A rover's compass sits at the top of a small plastic tower, far from the wheel motors. Design the lid that closes the tower and carries the compass. Ten a year.

Datum: the centre of the tower's top opening, u rearward, y sideways.

- The opening is 21 mm long in u and 50 mm wide, with 2 mm walls. The lid should finish flush with the rim.
- One tapping screw, 2.2 × 6.5 mm, of zinc-plated steel, comes through each side wall at u = −1.5, 15 mm below the rim.
- The compass board measures 18 × 14 mm and has two holes 12 mm apart, 4 mm off its centre line. It takes the same screws.
- Sensor leads enter through the front wall within 4 mm of the middle, in the top 9 mm, and must stay free.
- The lid comes off for service with the compass attached.

The screws come from the sides, so the lid is a 2 mm plate with a thick skirt at each end, dropped into the opening with 0.2 mm of play all round. It is printed in ABS on its flat top face, with everything else standing upward and no support.

Each skirt is 5 mm thick. A 6.5 mm screw loses 2.2 mm to the wall and the gap, and the remaining 4.3 mm bite into it. The skirts reach 4 mm below the screws' line. Their lower edges have a 0.8 mm chamfer to find the opening.

The leads take the middle, so the compass goes to one side, centred 12.5 mm out. Its board then starts 5.5 mm from the middle and ends just short of the skirt. Two bosses, 5 mm in diameter and 5 mm tall, hold it below the plate. Their pilot holes run 0.6 mm into the plate and leave 1.4 mm closed above.

The steel screws are wrong for this place. Two of them would sit about 7 mm from the middle of the compass board, with the tip of a third about 11 mm away, and a magnetised screw that close can turn the heading. So all four are A4 stainless ones of the same size, which are practically non-magnetic and fit the same holes. The brief names zinc-plated steel, so the lead engineer is asked to change these four in the parts list before the first lid is fitted; otherwise the compass gets the zinc-plated ones from the start.

The part in FreeCAD (millimetres):

```python
"""Tower lid, the way up it is fitted. x is the brief's u; the centre of the opening, at the rim, lies at (37.5, 0, 43)."""

import FreeCAD as App
import Part
from FreeCAD import Vector

SMALL_PILOT = 1.7  # tapping screws 2.2 x 6.5, all four of A4 stainless for the compass's sake
PRINT_PLAY, LEAD_IN = 0.2, 0.8  # play on each side of the lid, and the chamfer under its skirts
WALL, HEAD_HALF = 2, 27
HEAD_FIT = HEAD_HALF - WALL - PRINT_PLAY  # half the width of the lid
TOWER_FRONT = 25
TOWER_REAR = 50
TOWER_TOP = 43
TOWER_SCREW = (36, 28)
COMPASS_AT, COMPASS_PITCH, COMPASS_BOSS = (37.5, 12.5), 12, 5
SIDES = (-1, 1)


def span(xs, ys, zs):
    """A block between two values on each axis."""
    return Part.makeBox(*(abs(b - a) for a, b in (xs, ys, zs)), Vector(min(xs), min(ys), min(zs)))


inner, under = HEAD_FIT, TOWER_TOP - WALL
length = (TOWER_FRONT + WALL + PRINT_PLAY, TOWER_REAR - WALL - PRINT_PLAY)
bosses = [Vector(COMPASS_AT[0] + way * COMPASS_PITCH / 2, COMPASS_AT[1] + 4, under - COMPASS_BOSS) for way in SIDES]

lid = span(length, (-inner, inner), (under, TOWER_TOP))
skirts = [span(length, (way * inner, way * (inner - 5)), (TOWER_SCREW[1] - 4, under)) for way in SIDES]
lid = lid.multiFuse(skirts).removeSplitter()
lid = lid.makeChamfer(LEAD_IN, [e for e in lid.Edges if e.CenterOfMass.z < TOWER_SCREW[1] - 4 + 0.01])

lid = lid.multiFuse([Part.makeCylinder(2.5, COMPASS_BOSS, boss) for boss in bosses]).removeSplitter()
for boss in bosses:
    lid = lid.cut(Part.makeCylinder(SMALL_PILOT / 2, 5.6, boss))
for way in SIDES:
    screw = Vector(TOWER_SCREW[0], way * inner, TOWER_SCREW[1])
    lid = lid.cut(Part.makeCylinder(SMALL_PILOT / 2, 5, screw, Vector(0, -way, 0)))

result = lid
Part.show(result)
```
